- Keeps hot, damp air at a hair straightener's plate from reaching the battery or electronics in the grip, where the wires pass. A baffle; it need not hold water.
- Datum: x from the arm's centre line, z from the plane where the arms meet.
- Wall across the arm: 1.1 mm thick, with a gate 16 mm wide from the rim at z 3.5 to z 7.5.
- Cover: a flat face that closes the gate at z 3.5.
- Wires lying on the cover: 0.7 mm at x -5 and -2.5; 1.8 mm at x 0.5 and 3.5. They are joined at both ends, so they can't be threaded through.
- The hot plate starts 12 mm away and runs at 210 °C.
- Two per product: 200,000 a year.

Heat and the need to close round wires both point to silicone, here 40 Shore A, pressed in a mould.

The pad straddles the wall. Its body is 3.6 mm thick with a groove for the wall, and overlaps the gate by 0.9 mm at each side and 1.2 mm at the top, so it holds itself in place during assembly.

From the body a lip as thin as the wall reaches to z 2.7. The cover squeezes it back to z 3.5, 0.8 mm out of 2.7 mm, or 30 %. That closes the gate without much force on the cover.

Since the wires can't be threaded, each has a slot open toward the cover and is pressed in sideways. The slots are 0.85 of the wire's diameter, so the silicone grips each wire.

The part in FreeCAD (millimetres):

```python
"""Sealing pad. A baffle against hot, damp air: it straddles the bulkhead, and its lip is squeezed on the cover and round each wire."""

import math
import FreeCAD as App
import Part
from FreeCAD import Vector

DRAFT = 0.6
RIM = 3.5
POWER_WIRE = 1.8
SENSOR_WIRE = 0.7
PINCH = 0.85
SEAL_Y, SEAL_GATE, SEAL_Z, SEAL_SQUEEZE = 92, (16, 7.5), 5.4, 0.8  # SEAL_Z: the root of the pad's lip
SEAL_WIRES = {"P1": (-5, SENSOR_WIRE), "P2": (-2.5, SENSOR_WIRE), "return": (0.5, POWER_WIRE), "feed": (3.5, POWER_WIRE)}  # x and size
RIB = 1.1


def rib(x, y, w, l, z0, z1=20):
    """A block of w x l at its free end z0, which grows by its draft toward z1."""
    h = abs(z1 - z0)
    grow = 2 * h * math.tan(math.radians(DRAFT))
    a, b = (w + grow) / 2, (l + grow) / 2
    block = Part.makeWedge(-a, 0, -b, -l / 2, -w / 2, a, h, b, l / 2, w / 2)
    # the wedge narrows along its own y
    block.Placement = App.Placement(Vector(x, y, z1), App.Rotation(Vector(0, 1, 0), Vector(0, 0, z0 - z1)))
    return block


def bulkhead():
    """The wall between the plate and the handle, with a gate for the sealing pad."""
    return rib(0, SEAL_Y, 40, RIB, RIM).cut(rib(0, SEAL_Y, SEAL_GATE[0], 5, SEAL_GATE[1], 0))


wires = []
for x, d in SEAL_WIRES.values():
    r = PINCH * d / 2
    y, z = SEAL_Y - 3, RIM + r
    left, right = Vector(x - r, y, z), Vector(x + r, y, z)
    arc = Part.Arc(left, Vector(x, y, z + r), right).toShape()
    sides = Part.makePolygon([right, Vector(x + r, y, RIM - 2), Vector(x - r, y, RIM - 2), left])
    wires.append(Part.Face(Part.Wire([arc] + sides.Edges)).extrude(Vector(0, 6, 0)))

result = (
    rib(0, SEAL_Y, SEAL_GATE[0] + 1.8, 3.6, SEAL_GATE[1] + 1.2, SEAL_Z)
    .fuse(rib(0, SEAL_Y, SEAL_GATE[0], RIB, RIM - SEAL_SQUEEZE, SEAL_Z))
    .cut(bulkhead())
    .cut(wires)
    .removeSplitter()
)
Part.show(result)
```
